- 600 a year, two in each robot arm.
- Job: keeps the cables off a spinning hollow shaft, and carries the slow output's rotation to an angle sensor at the rear.
- Datum: z = 0 at the output flange's gear-side face.
- Flange: 16.97 mm H7 bore from z = −6 to 2.5. A plastic bush fills its first millimetre. Nothing else may turn the tube.
- Around it, a shaft with 20 mm bore turns at up to 2,400 rpm.
- A grease seal for an 18 mm shaft runs on it at z = 22.5 to 25.5. The seal is in place first; the tube is then pushed through it from the front, rear end first.
- A magnetic ring, 17.04 mm bore and 2 mm thick, must sit at z = 128.5.
- A bronze bush, 17.05 mm bore, guides the end from z = 132 to 135.1.
- Inside pass a 4 mm air line, two 3 mm and five 1 mm cores, and cable lugs 8 mm wide.

Any slip between tube and flange would be read as a false joint angle, so the front end is a press fit. I turn it to 17.02 mm h7, which is 0.014 to 0.05 mm tight in the H7 bore.

Between the ends the tube is 18 mm across. That suits the seal and leaves 1 mm all round inside the spinning shaft. The larger middle also makes two shoulders: one stops on the flange at z = 2.5, the other sets the magnetic ring at 128.5. Neither place needs measuring at assembly. The rear end is 17 mm, for ring and bush.

The rear shoulder is a danger to the grease seal. The seal's lip is about 17.3 mm across when free, so the square 18 mm edge, left bare, catches it by 0.35 mm all round on the way in, and can cut it or fold it back. A chamfer deep enough to prevent that would leave the magnetic ring almost nothing to stop on. So every tube goes in with a smooth tapered cap of acetal on it, 17.1 mm inside and 18.1 mm outside, that covers the rear end up to the shoulder. Ahead of the tube its nose narrows to 16 mm over a length of 4 mm, so it enters the lip freely and then spreads it. The cap clears the spinning shaft's bore by 0.95 mm all round, and is drawn off behind once the tube is through, before the magnetic ring goes on. It is a fitting tool, so the model below has only the tube.

The bore is 15 mm throughout, to pass the lugs and lines. It leaves 1 mm of wall at the ends and 1.5 mm between. Stainless 304 stands up to that in turning, doesn't rust under the seal's lip, and is nearly non-magnetic beside the sensor's ring. The rear mouth is chamfered for the cables.

CAD program (FreeCAD, mm):

```python
"""Cable tube 32."""

import FreeCAD as App
import Part
from FreeCAD import Vector

TUBE_PRESS = 0.02  # added to the tube's end diameter for the press seat in the flange
LARGE = dict(tube=18, tube_end=17, tube_bore=15, ear=3, pillar=25)
TUBE_BUSH = dict(flange=1.5)  # in the encoder reader; the tube turns in it at the joint's speed
CODE_RING = dict(inner=2, gap=1.5)  # gap: from the rings to the reader's board
BOARD_T = 1.6
TUBE_SEAT = 1  # from the front end of the flange's bore to the tube's front end; the plastic bush fills it
J32 = dict(rear=LARGE, web=6, carrier_end=104)
PILOT_HEIGHT = 2.5  # of the output flange in the flexspline's hub


def profile(*corners):
    """The half section of a round piece from (diameter, z) corners; a third number chamfers that corner."""
    points = [Vector(c[0] / 2, 0, c[1]) for c in corners]
    outline = []
    for k, corner in enumerate(corners):
        here, sides = points[k], (points[k - 1], points[(k + 1) % len(points)])
        outline += [here + (side - here).normalize() * corner[2] for side in sides] if len(corner) > 2 else [here]
    return Part.Face(Part.makePolygon(outline + [outline[0]]))


j = J32

r = j["rear"]
seat = r["tube_end"] + TUBE_PRESS
reader_z = j["carrier_end"] + r["ear"] + r["pillar"]
inner_ring_z = reader_z - CODE_RING["gap"] - CODE_RING["inner"]
tube_z, tube_top = TUBE_SEAT - j["web"], reader_z + BOARD_T + TUBE_BUSH["flange"]

# The rear shoulder stays square for the magnetic ring; a tapered fitting cap takes it through the grease seal
section = profile((r["tube_bore"], tube_z), (seat, tube_z, 0.3), (seat, PILOT_HEIGHT), (r["tube"], PILOT_HEIGHT), (r["tube"], inner_ring_z),
                  (r["tube_end"], inner_ring_z), (r["tube_end"], tube_top, 0.3), (r["tube_bore"], tube_top, 0.3))
tube = section.revolve(Vector(0, 0, 0), Vector(0, 0, 1), 360)

result = tube
Part.show(result)
```
